- Last housing of a 50 kg robot: it tilts on axis 5 and carries the drive of the tool's axis 6. Each kilogram here costs the shoulder 24 N m. 300 a year.
- Datum: where the two axes cross.
- Axis 5 output: face 46 mm to the far side, Ø92, nine M8 on 76 mm, 6 mm pin on the tool side. Peak 670 N m. Round it stands the unit's case, fixed to the forearm: Ø124 from 50 mm to the far side, Ø156 from 66 to 78 mm.
- Axis 6 gear unit: seat 104 mm ahead, pilot 108 × 10 mm, sixteen M5 on 129 mm outside its O-ring.
- Motor: axis 54 mm to the near side, face 33 mm ahead; pilot 70 mm, four M6 on 90 mm. Its pinion, 39 mm across, reaches 53 mm forward from that face.
- Cable guide, round which the motor's leads wind: two M5 under the hub, on a face 30 mm to the far side; one is 80 mm below the datum and 8 mm behind it, the other 72 mm below and 35 mm behind.
- The forearm's side is 78 mm to the far side. Its two stop lugs, 24 mm wide at radius 90 to 124, stand 24° either side of its centre line, 66 to 78 mm to the far side, and must be met at ±133°.
- Grease inside, coolant outside, IP65. Castings are not heat-treated.

Weight decides the material: A356, sand cast round cores and milled from five sides. One casting holds the motor and the gear unit of axis 6, so the gear room between them has no joint of its own to leak.

A barrel of 140 mm carries the axis 6 unit, and a hub of 148 mm sits on the axis 5 output. As-cast aluminium is soft under screw heads, so the nine M8 have hard washers. At 21 kN each and a friction of 0.15 they hold 9 × 21,000 × 0.15 × 0.038 = 1080 N m, against 670.

The M5 holes lie outside the O-ring and must not break into the grease. They are tapped 13 mm and drilled 14.2 mm deep, and the pinion's 42 mm passage stops at 54.5 mm. That leaves 1.5 mm of wall between them and 1.5 mm ahead of the pinion.

The stop lug has sloped flanks, which land flat on the forearm's lugs. Its end is milled to pass the forearm's side with 2.5 mm to spare.

The model, in build123d:

```python
"""Wrist body."""

import math
from functools import cache
from typing import NamedTuple
from build123d import *

UP = (0, 0, 1)
NEAR = (0, -1, 0)
FAR = (0, 1, 0)
FRONT = (-1, 0, 0)
REAR = (1, 0, 0)
STOCK, DRAFT = 3, 1.2  # on the machined faces of castings; degrees on the faces that a pattern forms
LEAD_IN = 0.6  # chamfer at the mouth of every seat
PITCH = {3: 0.5, 4: 0.7, 5: 0.8, 6: 1, 8: 1.25, 10: 1.5, 12: 1.75, 16: 2}
CLEARANCE = {3: 3.4, 4: 4.5, 5: 5.5, 6: 6.6, 8: 9, 10: 11, 12: 13.5, 16: 17.5}
COUNTERBORE = {4: 8, 5: 10, 6: 11, 8: 15, 10: 18, 12: 20, 16: 26}
WASHER = {5: (5.7, 9, 1), 6: (6.4, 12, 1.6), 8: (8.4, 16, 1.6), 10: (10.5, 20, 2)}  # a bonded seal for M5; ISO 7089, 300 HV, for the others
GAUGE_PIN, GAUGE_DEPTH = 5, 5  # reamed holes, one in each link, that lie in one plane at an axis's zero
DRILL_POINT = 140
PLUG, PLUG_PITCH, PLUG_LENGTH = 10, 1, 8  # M10x1 grease plug
PLUG_SINK = 4
PLUG_SEAT = 15


def ring(circle, count, start=0.5):
    """Points evenly round a bolt circle; start is in pitches."""
    return tuple(polar(circle / 2, 360 * (k + start) / count) for k in range(count))


def polar(radius, degrees):
    return radius * math.cos(math.radians(degrees)), radius * math.sin(math.radians(degrees))


def facing(way, x=0, y=0, z=0, across=None):
    """A plane through a point, whose normal points out of the metal."""
    return Plane((x, y, z), x_dir=across or (UP if way in (FRONT, REAR) else REAR), z_dir=way)


def flipped(plane, offset=0):
    return Plane(plane.origin + plane.z_dir * offset, x_dir=plane.x_dir, z_dir=-plane.z_dir)


class Screws(NamedTuple):
    size: int
    length: int
    spots: tuple
    grip: float  # from the seat of the head or washer to the face that is tapped
    washers: bool = False

    @property
    def head(self):
        return self.grip + (WASHER[self.size][2] if self.washers else 0)


class Motor(NamedTuple):
    frame: int
    flange: int
    length: int
    cap: int
    cap_length: int
    pilot: float
    circle: int
    screw: int
    shaft: int
    shaft_length: int
    key: tuple  # DIN 6885: width, height, depth in the shaft
    end_thread: int
    rotor: tuple  # diameter, length
    torque: float
    grams: int


class Reducer(NamedTuple):
    """Along z from the case's seat toward the output."""
    pilot: int
    pilot_length: int
    flange: int
    flange_length: int
    body: int
    body_length: int
    bore: int
    output: int
    output_at: int
    hollow: int
    case_screws: Screws
    output_screws: Screws
    dowel: tuple  # diameter, length, radius
    ratio: float
    rated: int  # N m at the output
    tilt: int  # N m that its main bearings bear in running; twice that in an emergency stop
    grams: int


class Gear(NamedTuple):
    module: float
    teeth: int
    face: int
    hub: int  # diameter; a ring gear's bore
    tip: int = 0  # from the shaft's end to the gear's outer face
    grip: int = 0  # length of the bore
    screw: int = 0  # length of the end screw


MOTOR_180 = Motor(180, 22, 276, 92, 40, 114.3, 200, 12, 35, 48, (10, 8, 5), 10, (108, 125), 31.8, 27000)
MOTOR_130 = Motor(130, 13, 220, 84, 33, 110, 145, 8, 24, 50, (8, 7, 4), 8, (78, 105), 17.2, 13000)
MOTOR_80 = Motor(80, 10, 150, 62, 18, 70, 90, 6, 19, 35, (6, 6, 3.5), 6, (44, 62), 3.18, 3500)
MOTOR_PILOT_LENGTH = 6
MOTOR_SCREW_LENGTH = {MOTOR_180: 45, MOTOR_130: 30, MOTOR_80: 20}
REDUCER_5 = Reducer(124, 20, 156, 12, 124, 28, 112, 92, 32, 0, Screws(6, 16, ring(141, 12), 5.5), Screws(8, 25, ring(76, 12, -4)[:9], 13, True),
                    (6, 12, -38), 80, 268, 450, 3800)  # the pin takes the side of the circle toward the tool flange, which has no screws
REDUCER_6 = Reducer(108, 10, 142, 14, 116, 42, 100, 92, 48, 0, Screws(5, 20, ring(129, 16), 8.5), Screws(6, 16, ring(76, 12), 8), (6, 10, 38),
                    36, 167, 780, 3400)
SPIGOT = 4  # how deep an output sits in its link
DOWEL_SINK = 1  # a dowel sits this much over half its length in the link, which keeps its head off the floor of the output's hole
PINION_6 = Gear(1.5, 24, 16, 31, 18, 27, 25)
WHEEL_6 = Gear(1.5, 48, 12, 34, 6, 15, 16)


def centres(a, b):
    return a.module * (a.teeth + b.teeth) / 2


PINION_WAY = 42
SIDE_ARM_NEAR = 78
STOP_5_ANGLE = 24
STOP_5_WIDTH = 24
STOP_5_TOP = 66
STOP_5_SWING = 133  # degrees either way, where the flanks of the wrist's lug lie flat on the forearm's lugs
STOP_5_GAP = 2.5  # between the milled end of that lug and the cast side of the forearm
WRIST_BARREL, WRIST_FRONT, WRIST_HUB, WRIST_HUB_NEAR, WRIST_HUB_FAR, MOTOR_6_SEAT = 70, -104, 74, 30, 63, -33
PINION_6_WAY, CASE_6_TAPPED, CASE_6_DRILLED = 54.5, 13, 14.2  # depths that leave a wall between the gear room and the screw holes of reducer 6
GUIDE_LOBE = (73, 87, -89.5, -58.5, 56)
GUIDE_SCREWS = Screws(5, 65, [polar(80, -84), polar(80, -64)], GUIDE_LOBE[4])
SEAT_5 = facing(NEAR, y=SIDE_ARM_NEAR)
SEAT_6 = facing(FRONT, WRIST_FRONT)
LINK_5 = flipped(SEAT_5, REDUCER_5.output_at)
MOUNT_6 = facing(REAR, MOTOR_6_SEAT, -centres(PINION_6, WHEEL_6), across=FAR)
GUIDE_FACE = facing(NEAR, y=WRIST_HUB_NEAR)


def outline(points, plane=Plane.XY):
    """A closed polygon; a third number rounds that corner."""
    with BuildSketch() as sketch:
        with BuildLine():
            Polyline([p[:2] for p in points], close=True)
        make_face()
        for x, y, radius in (p for p in points if len(p) > 2):
            fillet(sketch.vertices().sort_by_distance((x, y, 0))[0], radius)
    return plane * sketch.sketch


def discs(diameter, plane=Plane.XY, spots=((0, 0),)):
    with BuildSketch() as sketch:
        with Locations(*spots):
            Circle(diameter / 2)
    return plane * sketch.sketch


def panel(width, height, radius, plane=Plane.XY, at=(0, 0)):
    """A rectangle with round corners; an oval where the radius is half the height."""
    with BuildSketch() as sketch:
        with Locations(at):
            if radius == height / 2:
                SlotOverall(width, height)
            elif radius:
                RectangleRounded(width, height, radius)
            else:
                Rectangle(width, height)
    return plane * sketch.sketch


def turn(points, plane=Plane.XY, mode=Mode.ADD, angle=360):
    """Revolves a profile of (radius, height) about the plane's normal."""
    revolve(outline(points, Plane(plane.origin, x_dir=plane.x_dir, z_dir=-plane.y_dir)), Axis(plane.origin, plane.z_dir), angle, mode=mode)


def raise_from(sketch, plane, start, end, mode=Mode.ADD, draft=0):
    """Extrudes a flat sketch from one height over a plane to another."""
    way = plane.z_dir if end > start else -plane.z_dir
    for face in (plane.offset(start) * sketch).faces():
        extrude(face if face.normal_at().dot(way) > 0 else -face, abs(end - start), dir=way, taper=draft, mode=mode)


def between(points, low, high, mode=Mode.ADD):
    """Extrudes a side view, in x and z, from one y to another."""
    raise_from(outline(points), Plane.XZ, -low, -high, mode)


class Seat(NamedTuple):
    """A round cut whose floor lies in a plane.

    kind: face (open), bore (cored), pocket (from solid), spigot (round a boss), rim (beside a cored hole), groove (round a spigot),
    scallop (behind a flange, from outside).
    """
    plane: Plane
    diameter: float
    height: float
    inside: float = 0
    kind: str = "face"
    fit: bool = False


class Flat(NamedTuple):
    """An oblong face, milled down to a plane."""
    plane: Plane
    width: float
    length: float
    height: float = STOCK + 1
    cutter: int = 20


class Holes(NamedTuple):
    """kind: drill, tap, ream, or spot (a flat-bottomed cut down to the plane)."""
    plane: Plane
    spots: list
    diameter: float
    depth: float
    kind: str = "drill"
    above: float = 0
    through: float = 0  # how far the drill runs, where that is set
    pitch: float = 0

    @property
    def lead(self):
        return self.pitch or PITCH[self.diameter]

    @property
    def drill(self):
        return {"tap": lambda: round(self.diameter - self.lead + 0.01, 1),
                "ream": lambda: self.diameter - (0.2 if self.diameter <= 13 else 0.25)}.get(self.kind, lambda: self.diameter)()

    @property
    def drilled(self):
        return self.through or self.depth + {"tap": lambda: 2 * self.lead, "ream": lambda: 1}.get(self.kind, lambda: 0)()

    def profile(self):
        r, core, top = self.diameter / 2, self.drill / 2, self.above + 0.01
        if self.kind == "spot":
            return [(0, 0), (r, 0), (r, top), (0, top)]
        step = [(core, -self.depth), (r, -self.depth)] if core < r else []
        return list(dict.fromkeys([(0, -self.drilled - core / math.tan(math.radians(DRILL_POINT / 2))), (core, -self.drilled), *step, (r, top), (0, top)]))


def tapped(plane, screws, **more):
    return Holes(plane, screws.spots, screws.size, math.ceil(screws.length - screws.head + 2 * PITCH[screws.size]), "tap", **more)


def bolted(plane, screws, above):
    """Clearance holes from a mating face, and the seats of the heads on the other side."""
    seat = WASHER[screws.size][1] + 1 if screws.washers else COUNTERBORE[screws.size]
    return [Holes(plane, screws.spots, CLEARANCE[screws.size], screws.grip + 3),
            Holes(flipped(plane, -screws.grip), [(x, -y) for x, y in screws.spots], seat, 0, "spot", above)]


def gauge_hole(plane):
    return Holes(plane, [(0, 0)], GAUGE_PIN, GAUGE_DEPTH, "ream", 1, GAUGE_DEPTH)


def lean(height):
    """How far a drafted wall moves over a height."""
    return height * math.tan(math.radians(DRAFT))


def plug_hole(plane, through, depth=PLUG_LENGTH + 2):
    """The port of a grease plug whose top lies in the plane."""
    seat = plane.offset(-PLUG_SINK)
    return [Holes(seat, [(0, 0)], PLUG_SEAT, 0, "spot", PLUG_SINK + 2),
            Holes(seat, [(0, 0)], PLUG, depth, "tap", through=through - PLUG_SINK, pitch=PLUG_PITCH)]


def motor_screws(motor):
    return Screws(motor.screw, MOTOR_SCREW_LENGTH[motor], ring(motor.circle, 4), motor.flange)


def motor_seat(plane, motor, inside):
    depth = MOTOR_PILOT_LENGTH + 1
    return [Flat(plane, motor.frame + 10, motor.frame + 10), Seat(plane.offset(-depth), motor.pilot, depth, inside, "rim", True),
            tapped(plane, motor_screws(motor))]


def case_seat(plane, reducer, outside, inside):
    depth = reducer.pilot_length + 1
    return [Seat(plane, outside, STOCK + 1, reducer.pilot - 12), Seat(plane.offset(-depth), reducer.pilot, depth, inside, "bore", True),
            tapped(plane, reducer.case_screws)]


def link_seat(plane, reducer, outside, inside, above, in_jig=False):
    """The recess, screw holes and dowel hole by which a link sits on a reducer's output."""
    pin, length, radius = reducer.dowel
    return [Seat(plane.offset(SPIGOT), outside, STOCK + 1, reducer.output - 12), Seat(plane, reducer.output, SPIGOT, inside, "bore", True),
            Holes(plane, [(radius, 0)], pin, length / 2 + DOWEL_SINK, "ream", through=in_jig * (length / 2 + DOWEL_SINK)),
            *bolted(plane, reducer.output_screws, above)]


def machine(cuts):
    """Takes the machined features off the piece that is being built."""
    for cut in cuts:
        if isinstance(cut, Flat):
            raise_from(panel(cut.width, cut.length, cut.cutter / 2 if cut.cutter < min(cut.width, cut.length) else cut.length / 2), cut.plane, 0,
                       cut.height, Mode.SUBTRACT)
        elif isinstance(cut, Seat):
            r, ri, h = cut.diameter / 2, cut.inside / 2, cut.height
            wall = [(r, h - LEAD_IN), (r + LEAD_IN, h)] if cut.fit and cut.kind != "spigot" else [(r, h)]
            boss = [(ri - LEAD_IN, h), (ri, h - LEAD_IN)] if cut.kind == "spigot" else [(ri, h)]
            turn([(ri, 0), (r, 0), *wall, *boss], cut.plane, Mode.SUBTRACT)
        else:
            hole = Solid.revolve(outline(cut.profile(), Plane.XZ).face(), 360, Axis.Z)
            add([cut.plane.location * Pos(*spot) * hole for spot in cut.spots], mode=Mode.SUBTRACT)


def machined(casting, cuts):
    with BuildPart() as piece:
        add(casting)
        machine(cuts)
    return piece.part


def cored(body, *rooms):
    with BuildPart() as casting:
        add(body)
        for room in rooms:
            add(room, mode=Mode.SUBTRACT)
    return casting.part


def motor_collar(plane, depth):
    """The square collar under an 80 frame motor, with bosses for cable ties on its near side."""
    raise_from(panel(MOTOR_80.frame + 2, MOTOR_80.frame + 2, 5), plane, -depth, STOCK)
    raise_from(discs(15, spots=ring(MOTOR_80.circle, 4)), plane, -19, -depth + 1)
    side = Plane(plane.origin - plane.x_dir * 42 - plane.z_dir * 13, x_dir=plane.y_dir, z_dir=-plane.x_dir)
    raise_from(discs(11, spots=[(-21, 0), (21, 0)]), side, -14, 0)
    return side


def tie_holes(plane):
    return Holes(Plane(plane.origin - plane.x_dir * 42 - plane.z_dir * 13, x_dir=plane.y_dir, z_dir=-plane.x_dir), [(-21, 0), (21, 0)], 4, 4, "tap")


WRIST_PLUGS = [facing(NEAR, -60, -92, 0), facing(UP, -82, 0, WRIST_BARREL - 0.5)]
WRIST_LUG = facing(FAR, (WRIST_FRONT - REDUCER_5.flange / 2) / 2, SIDE_ARM_NEAR - STOP_5_GAP)  # the end of the stop lug of axis 5
WRIST_CUTS = [
    *case_seat(SEAT_6, REDUCER_6, 2 * WRIST_BARREL + 8, 76)[:2],
    tapped(SEAT_6, REDUCER_6.case_screws, through=CASE_6_DRILLED)._replace(depth=CASE_6_TAPPED), Flat(WRIST_LUG, 40, 76),
    Seat(facing(FAR, y=WRIST_HUB_FAR), REDUCER_5.flange + 8, SIDE_ARM_NEAR - WRIST_HUB_FAR, 110, "pocket"),
    Seat(LINK_5.offset(SPIGOT - 1), REDUCER_5.body + 4, WRIST_HUB_FAR - LINK_5.origin.Y - SPIGOT + 1, 80, "bore"),
    Seat(LINK_5, REDUCER_5.output, SPIGOT - 1, 0, "bore", True), *link_seat(LINK_5, REDUCER_5, 0, 0, 60)[2:],
    *motor_seat(MOUNT_6, MOTOR_80, 34), Seat(MOUNT_6.offset(-PINION_6_WAY), PINION_WAY, PINION_6_WAY - MOTOR_PILOT_LENGTH, 0, "bore"), tie_holes(MOUNT_6),
    Holes(GUIDE_FACE, GUIDE_SCREWS.spots, 14, 0, "spot", 3), tapped(GUIDE_FACE, GUIDE_SCREWS), *plug_hole(WRIST_PLUGS[0], 20),
    *plug_hole(WRIST_PLUGS[1], 32),
    gauge_hole(facing(UP, 0, WRIST_HUB_NEAR + 11, WRIST_HUB)), gauge_hole(facing(UP, WRIST_FRONT + 8, 0, WRIST_BARREL)),
]


@cache
def wrist_body():
    with BuildPart() as wrist:
        turn([(0, WRIST_FRONT - STOCK), (WRIST_BARREL, WRIST_FRONT - STOCK), (WRIST_BARREL - 1, 20), (0, 20)], facing(REAR))
        raise_from(outline([(-74, -80), (-62, -36, 30), (-30, -8), (14, WRIST_HUB_NEAR + 2), (14, 80), (40, 80), (40, -80)]), Plane.XY, -80, 80, Mode.SUBTRACT)
        turn([(0, WRIST_HUB_NEAR + 0.5), (WRIST_HUB, WRIST_HUB_NEAR + 0.5, 4), (WRIST_HUB + lean(36), WRIST_HUB_FAR + STOCK), (0, WRIST_HUB_FAR + STOCK)],
             facing(FAR))
        # the stop lug of axis 5
        flank = math.radians(180 - STOP_5_ANGLE - STOP_5_SWING)
        half = lambda x: -x * math.tan(flank) - STOP_5_WIDTH / 2 / math.cos(flank)
        lug = [(x, side * half(x)) for side in (1, -1) for x in (WRIST_FRONT + 0.5, 3 - REDUCER_5.flange / 2)[::side]]
        raise_from(outline(lug), Plane.XZ, 12 - STOP_5_TOP, -WRIST_LUG.origin.Y - STOCK, draft=DRAFT)
        with BuildSketch() as ear:
            Polygon(polar(60, -98), polar(89, -91), polar(90, -74), polar(89, -57), polar(60, -50), align=None)
        raise_from(ear.sketch, GUIDE_FACE, -18, -1, draft=DRAFT)
        raise_from(discs(13, spots=GUIDE_SCREWS.spots), GUIDE_FACE, -4, 2)
        # the bulge over the pinion, which carries motor 6
        turn([(0, -9), (40, -9), (38, -30, 20), (25, -64, 12), (0, -66)], MOUNT_6)
        motor_collar(MOUNT_6, 10)
        raise_from(panel(20, 66, 5, at=(30, 0)), MOUNT_6, -20, -5)
        raise_from(discs(19), WRIST_PLUGS[0], -14, 1)
    return wrist.part


@cache
def wrist_rooms():
    """The cores: the gear room of axis 6 and the recess for reducer 5"""
    with BuildPart() as gears:
        pilot = REDUCER_6.pilot / 2 - STOCK
        turn([(0, 30), (pilot, 30), (pilot, -8), (41, -8), (41, -37, 3), (27, -37), (25, -50, 6), (0, -50)], SEAT_6)
        raise_from(discs(PINION_WAY - 2 * STOCK), MOUNT_6, STOCK - PINION_6_WAY, 30)
        between([(-78, -30), (-62, -48, 6), (-26, -48, 5), (-40, -18, 10), (-40, 18, 10), (-26, 48, 5), (-62, 48, 6), (-78, 30)], 6, 35)
    with BuildPart() as recess:
        pilot, wide = REDUCER_5.output / 2 - STOCK, REDUCER_5.body / 2 + 2 - STOCK
        turn([(0, STOCK), (pilot, STOCK), (pilot, SPIGOT - 1 + STOCK), (wide - 1, SPIGOT - 1 + STOCK), (wide, 50), (0, 50)], LINK_5)
    return gears.part, recess.part


@cache
def make_wrist_body():
    return machined(cored(wrist_body(), *wrist_rooms()), WRIST_CUTS)


result = make_wrist_body()
```
